A camera drone that dives to 100 m keeps its battery and electronics dry in this tube. Datum: the tube's centre, with the axis lengthwise, in mm.

- External pressure 1 MPa, in sea water.
- Two caps close it. Their flanges are 110 across and bear on the ends at ±142. Behind each flange come a collar 105.2 across and 6 long, then a plug of 103.86 reaching 21 in.
- Each plug has two O-rings, 100 x 2.5 on a 100 mm groove floor, lying 8.6 to 17.5 from the tube's end.
- Four M3 screws per cap, radial, 3.7 from the end, at 35, 145, 215 and 325 degrees. A 980 N axial pull passes through them.
- An electronics carrier 102.4 across slides in, and gives off about 20 W through the wall. Its two soft heat pads, 103.5 across when free, press on the bore.
- Outside, the hull's ribs leave a round of 110.4.
- 1,000 a year.

Between the 102.4 mm carrier and the 110.4 mm ribs there is room for a tube 110 outside and 103 inside. The 3.5 mm wall is ample. Even as a long tube without help from its caps it buckles at 2 x 69,000 / 0.89 x (3.5/110)³ = 5.0 MPa, five times the load. Aluminium also carries the electronics' heat to the water.

Drawn 6061-T6 tube is sawn to 284 mm, and only the ends are machined. Each has a seat bored to 104 mm, which squeezes the 2.5 mm O-rings to 2.0, or one fifth.

The O-rings stand 105 mm across when fitted, and would be cut by the screw holes on their way in. So the first 6.3 mm are bored to 105.4, and a 20 degree cone then leads them into the seat. That leaves 2.3 mm of wall at the screws. The pull puts 245 N on each, or 245 / (3 x 2.3) = 36 MPa in bearing.

Anodising protects the bore and the outside.

The part in build123d (millimetres):

```python
"""Pressure tube."""

import math
from build123d import *

UP = (0, 0, 1)
SIDES = (-1, 1)
DRAFT = 0.7
TUBE_D = 110
TUBE_WALL = 3.5
TUBE_L = 284
SEAT_D = 104
SEAT_L = 23
LEAD_IN = 1.9
MOUTH_D = 105.4
MOUTH_L = 6.3
CAP_FLANGE = 4
CAP_X = TUBE_L / 2 + CAP_FLANGE
CAP_SCREW_AT = 7.7
CAP_SCREWS = (35, 145, 215, 325)


def slope(degrees):
    return math.tan(math.radians(degrees))


def peg(at, d, length, way=UP, draft=DRAFT):
    """A round cutter for the screw holes: d across at its start, and wider along its way by the draft, which is 0 here."""
    plane = Plane(at, z_dir=way)
    return Solid.make_cone(d / 2, d / 2 + length * slope(draft), length, plane) if draft else Solid.make_cylinder(d / 2, length, plane)


def turned(profile):
    """A profile of radius and height, revolved about z."""
    with BuildPart() as piece:
        with BuildSketch(Plane.XZ):
            Polygon(*profile, align=None)
        revolve(axis=Axis.Z)
    return piece.part


def radial_ways():
    return [Vector(math.cos(a), math.sin(a)) for a in map(math.radians, CAP_SCREWS)]


def seat_profile():
    """The bore at each end of the tube, by radius and depth: the mouth, a lead-in of 20 degrees and the O-rings' seat."""
    mouth, seat = MOUTH_D / 2, SEAT_D / 2
    return [(mouth + 0.3, 0), (mouth, 0.3), (mouth, MOUTH_L), (seat, MOUTH_L + LEAD_IN), (seat, SEAT_L)]


outer, inner, end = TUBE_D / 2, TUBE_D / 2 - TUBE_WALL, TUBE_L / 2
mouth = [(outer, end - 0.4), (outer - 0.4, end), *((r, end - depth) for r, depth in seat_profile()), (inner, end - SEAT_L - 1)]
with BuildPart() as tube:
    add(turned([*mouth, *((r, -z) for r, z in mouth[::-1])]))
    add([peg(way * (inner - 1) + Vector(0, 0, side * (CAP_X - CAP_SCREW_AT)), 3.3, 6, way, 0) for side in SIDES for way in radial_ways()], mode=Mode.SUBTRACT)

result = tube.part
```
